When the rover goes into the shaft cage, its rear hangs on two lugs, one at each side of the deck. Design that lug.

Datum: the deck's top face and a cross line through the tie bar; x runs to the rear. A shackle with a pin of up to 14 mm must hook in at x = −24, 38 mm above the deck. A 14 mm round bar ties both lugs together 90 mm above the deck at x = 0. It butts against the lug's inner face and is held by an M8 screw from outside.

The deck is 5 mm aluminium. Two M6 screws come up through it at x = −34 and x = 14, on a line 10 mm outboard of the inner face.

If one sling goes slack, a single lug carries 650 N. Four a year, used outdoors and in damp tunnels.

The load is small, so the fixings shape this part more than stress does. Screws that enter the base edge need material around them. A 20 mm plate gives an M6 thread 7 mm on each side and puts it on the required line.

I laser-cut the profile from 6061-T6, then drill it and tap the base 13 mm deep. The base is 100 mm long, so both screws sit well inside it. Above 30 mm the sides slope in to a round head of 22 mm radius about the tie bar's screw.

The shackle's eye is 16 mm. The thinnest wall beside it, toward the sloping edge, is 7.3 mm wide and 16 mm thick: 650 N / (7.3 × 16) = 5.6 MPa if that wall took everything.

The full plate is too thick for the usual shackle: a forged 1.5 t bow shackle has a 13 mm pin but opens only about 18 mm, 2 mm less than the plate. So I mill both faces 2 mm deep everywhere ahead of x = −8 and more than 22 mm above the deck. That leaves 16 mm round the eye, and the shackle goes over it with 2 mm to spare. The base stays 20 mm thick round the threads, whose holes end 16 mm up, and so does the head where the tie bar butts, which reaches forward only to x = −7.

The eye lies between the two screws, 10 mm from the front one. That screw takes 650 × 38 / 48 = 515 N, easy for M6 in aluminium. Tumbling rounds the edges for hands and slings.

The part in build123d (millimetres):

```python
"""Lifting lug, lying on its side: x runs to the rear, y up from the deck, z through the plate."""

from build123d import *

PITCH = {3: 0.5, 4: 0.7, 5: 0.8, 6: 1, 8: 1.25, 10: 1.5, 16: 2}  # ISO metric coarse
CLEAR = {3: 3.4, 4: 4.5, 5: 5.5, 6: 6.6, 8: 9, 10: 11}  # ISO 273 medium
LUG_H = 90
LUG_R = 22
LUG_BASE = 100
LUG_T = 20
LUG_SCREWS = (-34, 14)
LUG_THREAD = 13
LUG_EYE = (-24, 38)
LUG_EYE_D = 16
LUG_EYE_T = 16  # thickness round the eye: a 1.5 t shackle opens only about 18
LUG_MILLED, LUG_MILL_R = (-8, 22), 6  # rear lower corner of the milled faces, and the cutter's radius
DOWN = (Align.CENTER, Align.CENTER, Align.MAX)


def place(origin, z=(0, 0, 1), x=None):
    return Plane(origin, x_dir=x, z_dir=z).location


def outline(points, plane=Plane.XY, corner=0):
    """A sketch of a polygon, with its corners rounded."""
    area = sum(a[0] * b[1] - a[1] * b[0] for a, b in zip(points, [*points[1:], points[0]]))
    with BuildSketch(plane) as sketch:
        Polygon(*(points if area > 0 else points[::-1]), align=None)
        if corner:
            fillet(sketch.vertices(), corner)
    return sketch.sketch


def on(points, z, way=1):
    """Places on a level face; way = -1 if the face looks down."""
    return [place((x, y, z), (0, 0, way)) for x, y in points]


def holes(places, diameter, depth):
    with Locations(*places):
        Cylinder(diameter / 2, depth, align=DOWN, mode=Mode.SUBTRACT)


def tapped(places, size, depth):
    """Blind threads, with the core hole three pitches deeper."""
    holes(places, size, depth)
    holes(places, size - PITCH[size], depth + 3 * PITCH[size])


LUG_THREADS = [place((y, 0, LUG_T / 2), (0, -1, 0)) for y in LUG_SCREWS]

with BuildPart() as lug:
    with BuildSketch():
        add(outline([(-LUG_BASE / 2, 0), (LUG_BASE / 2, 0), (LUG_BASE / 2, 30), (LUG_R - 4, LUG_H - 20), (0, LUG_H), (4 - LUG_R, LUG_H - 20), (-LUG_BASE / 2, 30)]))
        with Locations((0, LUG_H)):
            Circle(LUG_R)
    extrude(amount=LUG_T)
    with BuildSketch(Plane.XY, Plane.XY.offset((LUG_T + LUG_EYE_T) / 2)):  # both faces are milled, out past the plate's edges
        add(outline([LUG_MILLED, (LUG_MILLED[0], 2 * LUG_H), (-LUG_BASE, 2 * LUG_H), (-LUG_BASE, LUG_MILLED[1])], corner=LUG_MILL_R))
    extrude(amount=(LUG_T - LUG_EYE_T) / 2, mode=Mode.SUBTRACT)
    holes(on([(0, LUG_H)], LUG_T), CLEAR[8], LUG_T)
    holes(on([LUG_EYE], LUG_T), LUG_EYE_D, LUG_T)
    tapped(LUG_THREADS, 6, LUG_THREAD)

result = lug.part
```
